Third intermediate shaft of a small gearbox: it takes torque from a pressed-on wheel and drives the output wheel.

- Torque 2.2 N m at 50 r/min, both ways. Positions are along the shaft from the gearbox's joint face.
- Bushes: 6 mm bore, 6 mm long, from 0.5 and 36 mm. The front one takes up to 373 N.
- Thrust washers, 0.5 mm thick, lie against the bushes' facing ends; 0.3 mm of end play.
- Driving wheel: 9 mm bore, from 15.4 to 22.4 mm, fitted from the low end.
- Output wheel: 35 teeth, module 0.8, profile shift -0.3, from 23.3 to 33.3 mm, axis 19.6 mm away; 2.5:1.
- Runs in grease. 30,000 a year.

Thirty-five teeth at 2.5:1 call for a 14-tooth pinion. Cut on the shaft, it needs no joint for its 2.2 N m. A shift of +0.3 strengthens its teeth and matches the wheel's centre distance.

The pinion's root is 9.68 mm across, larger than the steps beside it, so the hob passes clear at both ends. Its rear face is also the stop for the driving wheel, which slides over an 8.8 mm lead and presses onto a straight-knurled seat, ground to 9.04 mm.

The 5.97 mm journals leave 0.03 mm in the bushes. The front one is the weakest section: 373 N, 3.8 mm from its shoulder, gives 1,417 / 20.9 = 68 MPa.

I turn the shaft from 16MnCr5 bar, hob it and case-harden it, for hard teeth and journals over a tough core. Journals and seat are then ground. The shoulders stand at 7.0 and 35.2 mm, which leaves the end play.

The part in CadQuery (millimetres):

```python
"""Pinion shaft C."""

import math
import cadquery as cq


def polar(radius, angle, about=(0, 0)):
    return (about[0] + radius * math.cos(math.radians(angle)), about[1] + radius * math.sin(math.radians(angle)))


EDGE = 0.3  # chamfer of shaft ends and small holes
RUNNING = 0.03  # a journal under its bush
TIGHT = 0.04  # the ground crests of a knurled seat over the wheel's soft bore


class Ring:
    def __init__(self, bore, outer, width):
        self.bore = bore
        self.outer = outer
        self.width = width


LARGE_BUSH = Ring(6, 10, 6)
SMALL_WASHER = Ring(4, 8, 0.5)  # DIN 988
LARGE_WASHER = Ring(6, 12, 0.5)  # DIN 988
PRESSURE_ANGLE = 20
BACKLASH = 0.04  # off the teeth of each gear


class Gear:
    def __init__(self, module, teeth, shift, helix=0):
        self.module = module
        self.teeth = teeth
        self.shift = shift
        self.helix = helix  # + is right-handed

    @property
    def pitch_r(self):
        return self.module * self.teeth / 2 / math.cos(math.radians(self.helix))

    @property
    def tip_d(self):
        return 2 * (self.pitch_r + self.module * (1 + self.shift))


class Stage:
    """One mesh. The wheel's shift is the pinion's, negative, so the centre distance stays standard."""

    def __init__(self, pinion, teeth, width, bore):
        self.pinion = pinion
        self.teeth = teeth
        self.width = width
        self.bore = bore


STAGE_1 = Stage(Gear(0.5, 10, 0.4, 20), teeth=40, width=4, bore=6)
STAGE_2 = Stage(Gear(0.6, 16, 0.2), teeth=32, width=5, bore=6)
STAGE_3 = Stage(Gear(0.7, 12, 0.35), teeth=36, width=7, bore=9)
STAGE_4 = Stage(Gear(0.8, 14, 0.3), teeth=35, width=10, bore=10.5)  # 4 x 2 x 3 x 2.5 = 60
WHEEL_GAP = 0.6
END_PLAY = 0.3
WHEEL_1_Z = 5.2
WHEEL_2_Z = WHEEL_1_Z + STAGE_1.width + WHEEL_GAP
WHEEL_3_Z = WHEEL_2_Z + STAGE_2.width + WHEEL_GAP
WHEEL_4_Z = WHEEL_3_Z + STAGE_3.width + WHEEL_GAP + END_PLAY  # these two can float toward each other
DECK_Z = 35  # faces of the bosses on the front wall
WASHER_NEST = 1  # the case's bushes lie so much below the deck, and their thrust washers are caught by the rim in the nest above
FRONT_BUSH_Z = DECK_Z + WASHER_NEST
PLATE_BOSS_Z = 0.5
PLATE_TOP = PLATE_BOSS_Z + LARGE_BUSH.width
LARGE_SHOULDER_Z = PLATE_TOP + LARGE_WASHER.width
FRONT_SHOULDER_Z = FRONT_BUSH_Z - SMALL_WASHER.width - END_PLAY
SHAFT_C = [
    ("rear journal", LARGE_BUSH.bore - RUNNING, LARGE_SHOULDER_Z),
    ("lead", STAGE_3.bore - 0.2, WHEEL_3_Z),
    ("seat", STAGE_3.bore + TIGHT, WHEEL_3_Z + STAGE_3.width),
    ("pinion", STAGE_4.pinion.tip_d, WHEEL_4_Z + STAGE_4.width + EDGE),
    ("body", 9, FRONT_SHOULDER_Z),
    ("front journal", LARGE_BUSH.bore - RUNNING, FRONT_BUSH_Z + LARGE_BUSH.width),
]


def shaft_outline(start, steps):
    """The (radius, z) corners of a stepped shaft, with a chamfer on each edge that stands out."""
    corners = []
    for k, (name, d, end) in enumerate(steps):
        before = steps[k - 1][1] if k else 0
        after = steps[k + 1][1] if k + 1 < len(steps) else 0
        rise, fall = (min(EDGE, (d - other) / 2) for other in (before, after))
        corners += [(d / 2 - rise, start), (d / 2, start + rise)] if rise > 0 else [(d / 2, start)]
        corners += [(d / 2, end - fall), (d / 2 - fall, end)] if fall > 0 else [(d / 2, end)]
        start = end
    return [p for k, p in enumerate(corners) if k == 0 or math.dist(p, corners[k - 1]) > 1e-6]


def shaft_section(start, steps):
    return cq.Workplane("XZ").polyline([(0, start), *shaft_outline(start, steps), (0, steps[-1][2])]).close()


def span(steps, name):
    """From where to where the named step of a shaft runs; not for its first step."""
    k = [step[0] for step in steps].index(name)
    return steps[k - 1][2], steps[k][2]


def hobbed(gear, start, end):
    """The gaps that the hob cuts between two levels: involute flanks and a round root. A tooth stands on +X."""
    pressure = math.atan(math.tan(math.radians(PRESSURE_ANGLE)) / math.cos(math.radians(gear.helix)))
    base = gear.pitch_r * math.cos(pressure)
    root = gear.pitch_r - gear.module * (1.25 - gear.shift)
    foot, top = max(base, root + 0.2 * gear.module), gear.tip_d / 2 + 0.05
    tooth = (math.pi / 2 + 2 * gear.shift * math.tan(math.radians(PRESSURE_ANGLE))) / gear.teeth - BACKLASH / 2 / gear.pitch_r
    flank = []
    for share in (0, 0.1, 0.35, 0.65, 1):
        radius = foot + share * (top - foot)
        roll = math.acos(base / radius)
        half = tooth + math.tan(pressure) - pressure - (math.tan(roll) - roll)
        flank.append(polar(radius, 180 / gear.teeth - math.degrees(half)))
    other = [(x, -y) for x, y in flank]
    gap = (
        cq.Workplane("XY", origin=(0, 0, start))
        .spline(other)
        .lineTo(top, other[-1][1])
        .lineTo(top, flank[-1][1])
        .lineTo(*flank[-1])
        .spline(flank[::-1])
        .threePointArc((root, 0), other[0])
        .wire()
        .extrude(end - start)
    )
    return [gap.rotate((0, 0, 0), (0, 0, 1), (k + 0.5) * 360 / gear.teeth) for k in range(gear.teeth)]


start = PLATE_BOSS_Z
steps = SHAFT_C
pinion = STAGE_4.pinion

shaft = shaft_section(start, steps).revolve(360, (0, 0, 0), (0, 1, 0))
for gap in hobbed(pinion, *span(steps, "pinion")):
    shaft = shaft.cut(gap)

result = shaft
```
